- Rear wall of a small frameless motor in a robot's last joint. It stands between the wrist casting and the motor's drum.
- Datum: the wrist's end face, 95 mm across, with a 60 mm socket 4 mm deep and six M5 threads on 83 mm. The screws come through the drum.
- The drum starts at 15 mm and has a 70 mm bore, in which the stator sits. Stator bore 42 mm, magnets 41 mm.
- The rotor's rear bearing, 22 × 6 mm, lies from 11 to 17 mm.
- On the wrist side a brake, 42 mm across, is centred and held by three M3 screws on 34 mm, its face at 8 mm. An 8 mm shaft runs through.
- The motor's leads pass 24.5 mm off the axis.
- Rotor, brake and encoder should be built and tried on this part before fitting.
- 120 a year.

The gap between magnets and stator is only 0.5 mm a side, so what matters is that bearing and stator share one centre. The bearing seat and the 70 mm spigot that locates the drum are therefore turned in one chucking. The material is 6061 bar, light and quick to turn at this quantity.

The shield is a 95 mm disc, 15 mm long between the two joints. A spigot at each end, 59.96 and 69.96 mm across, centres it in the wrist and in the drum.

A web in the middle carries the bearing on one face. The other has a 42 mm recess, 1.5 mm deep, that centres the brake. Between them 3 mm of metal backs the bearing. With both on one web, the rotor can be tried on the bench.

The M5 screws pass through plain holes, so one set clamps drum, shield and wrist together. A 4.5 mm hole lets the leads through.

The part in FreeCAD (millimetres):

```python
"""End shield."""

import math
import FreeCAD as App
import Part
from FreeCAD import Vector

CLEARANCE = {3: 3.4, 4: 4.5, 5: 5.5, 6: 6.6, 8: 9, 10: 11, 12: 13.5, 16: 17.5}
LEAD_IN, BROKEN = 0.5, 0.3
BONDED = 0.03  # play of ground and turned seats for retaining compound
SLIP = 0.04  # play of turned and ground pilots, taken off the spigot


def ring(bolts):
    size, length, circle, count, start = bolts
    turns = [math.radians(start + 360 * k / count) for k in range(count)]
    return [(circle / 2 * math.cos(a), circle / 2 * math.sin(a)) for a in turns]


def housing(bearing):
    """The seat of a ball bearing's outer ring: M7, or with play for retaining compound."""
    d = BEARINGS[bearing][1]
    return d + BONDED if bearing in SLID_IN else d - (0.01 if d <= 50 else 0.02)


BEARINGS = {"6813": (65, 85, 10), "6005": (25, 47, 12), "6001": (12, 28, 8), "6900": (10, 22, 6), "6801": (12, 21, 5), "6808": (40, 52, 7), "71804": (20, 32, 7)}
SLID_IN = ("6813", "6005", "6808")  # these slide into their seats, where a removable retaining compound holds them; the 6900 used here is pressed in
WRIST_END = 168
WRIST_COLLAR = (95, 150)
DRUM_FROM = 183
DRUM_BOLTS = (5, 40, 83, 6, 30)  # size, length, circle, count, start
J6_STATOR = (70, 42, 20)
J6_BRAKE = (42, 16)
J6_BRAKE_TO = 176
J6_BRAKE_BOLTS = (3, 30, 34, 3, 0)
J6_BEARING_AT = 179
SHIELD_SPIGOT = (60, 3)
J6_LEADS_OUT = 24.5
J6_PILOT = 1.5
SHIELD_LENGTH, SHIELD_WEB, SHIELD_SEAT = DRUM_FROM - WRIST_END, J6_BRAKE_TO - WRIST_END, J6_BEARING_AT - WRIST_END
END_SHIELD = [(8.5, SHIELD_WEB), (J6_BRAKE[0] / 2, SHIELD_WEB), (J6_BRAKE[0] / 2, SHIELD_WEB - J6_PILOT, BROKEN), (27, SHIELD_WEB - J6_PILOT), (27, -SHIELD_SPIGOT[1]),
              ((SHIELD_SPIGOT[0] - SLIP) / 2, -SHIELD_SPIGOT[1], LEAD_IN), ((SHIELD_SPIGOT[0] - SLIP) / 2, 0), (WRIST_COLLAR[0] / 2, 0, LEAD_IN),
              (WRIST_COLLAR[0] / 2, SHIELD_LENGTH, LEAD_IN), ((J6_STATOR[0] - SLIP) / 2, SHIELD_LENGTH), ((J6_STATOR[0] - SLIP) / 2, SHIELD_LENGTH + 2, LEAD_IN),
              (housing("6900") / 2, SHIELD_LENGTH + 2, LEAD_IN), (housing("6900") / 2, SHIELD_SEAT), (8.5, SHIELD_SEAT)]


def chamfered(profile):
    """The corners of a half section, with its chamfers cut."""
    points = []
    for k, (r, z, *cut) in enumerate(profile):
        here = Vector(r, 0, z)
        if cut:
            for step in (-1, 1):
                end = profile[(k + step) % len(profile)]
                way = Vector(end[0], 0, end[1]) - here
                way.normalize()
                points.append(here + way * cut[0])
        else:
            points.append(here)
    return points


def turned(profile):
    points = chamfered(profile)
    section = Part.Face(Part.makePolygon(points + [points[0]]))
    return section.revolve(Vector(0, 0, 0), Vector(0, 0, 1), 360)


def drills(spots, d, top, depth):
    """Cutters for holes that go down from the height top."""
    return [Part.makeCylinder(d / 2, depth, Vector(x, y, top - depth)) for x, y in spots]


SHIELD_HOLES = [*drills(ring(DRUM_BOLTS), CLEARANCE[5], SHIELD_LENGTH, SHIELD_LENGTH),
                *drills(ring(J6_BRAKE_BOLTS), 3, SHIELD_LENGTH + 2, SHIELD_LENGTH + 2 - SHIELD_WEB),
                *drills([(-J6_LEADS_OUT, 0)], 4.5, SHIELD_LENGTH + 2, SHIELD_LENGTH + 2 - SHIELD_WEB + J6_PILOT)]

result = turned(END_SHIELD).cut(Part.makeCompound(SHIELD_HOLES))
Part.show(result)
```
